Each driven wheel of a concrete screed sits on a hydraulic motor's shaft. This part joins shaft and wheel. Distances run outward from the taper's large end.

- Shaft: 31.75 mm at the large end, taper 1:8, 42 mm long, with a 7.94 mm square key 30 mm long. A 1-20 UNEF nut pulls the part on.
- A rubber seal, 120 mm in diameter, rubs on a flat face at 20 mm. It keeps concrete off the shaft.
- A cover disc and the wheel's spacer sit against a face at 36 mm. They centre on a 64 mm bore and are held by four M12 screws from outside.
- The screws' holes must not let slurry past the 120 mm seal, whose ring is 115.4 mm inside.
- Torque: 300 N m, 580 at stall. Wheel load: 2.2 kN at 135 mm.
- Needed: 300 a year.

If the key alone carried the stall torque, it would press on the keyway with 580 N m / 14.6 mm = 40 kN over 119 mm², about 334 MPa. That is far beyond mild steel, so I use the stronger C45, and rely on the taper's grip to take part of the load.

The part is round apart from keyway and screw holes, so it is turned from a sawn slug, then broached and tapped. Zinc plating protects it where a thick coat would spoil the fits.

It is 44 mm long, 2 mm longer than the shaft's cone, so the nut bears on the hub and can draw it tight. The boss is 60 mm across and leaves 10 mm of steel outside the keyway.

A 139 mm flange, 16 mm thick, gives the seal its face on one side and the wheel its seat on the other. A 63.92 mm spigot centres the spacer. The four M12 threads lie on a 101.6 mm circle, which keeps them inside the seal.

CAD program (CadQuery, mm):

```python
"""Hub. Keyed on the wheel motor's taper."""

import cadquery as cq

TAPER_D = 31.75
TAPER = 1 / 8
TAPER_KEY = 7.94
TAPER_KEY_TO = 20  # the hub's keyway clears the key, which stands half its height over the cone
HUB_BOSS = 60
HUB_D = 139
HUB_FLANGE = 20
HUB_FACE = 36
HUB_LENGTH = 44
HUB_PILOT = 64
HUB_PCD = 101.6
HUB_SPIGOT = HUB_PILOT - 0.08

pilot = HUB_SPIGOT / 2
profile = [
    (TAPER_D / 2, 0),
    (HUB_BOSS / 2 - 1, 0),
    (HUB_BOSS / 2, 1),
    (HUB_BOSS / 2, HUB_FLANGE),
    (HUB_D / 2, HUB_FLANGE),
    (HUB_D / 2, HUB_FACE),
    (pilot, HUB_FACE),
    (pilot, HUB_LENGTH - 1),
    (pilot - 1, HUB_LENGTH),
    ((TAPER_D - TAPER * HUB_LENGTH) / 2, HUB_LENGTH),
]
keyway = cq.Workplane("XY").box(TAPER_KEY_TO, TAPER_KEY, HUB_LENGTH, centered=(False, True, False))

result = (
    cq.Workplane("XZ")
    .polyline(profile)
    .close()
    .revolve(360, (0, 0), (0, 1))
    .cut(keyway)
    .copyWorkplane(cq.Workplane("XY", origin=(0, 0, HUB_FACE)))
    .polarArray(HUB_PCD / 2, 0, 360, 4)
    .hole(12)
)
```
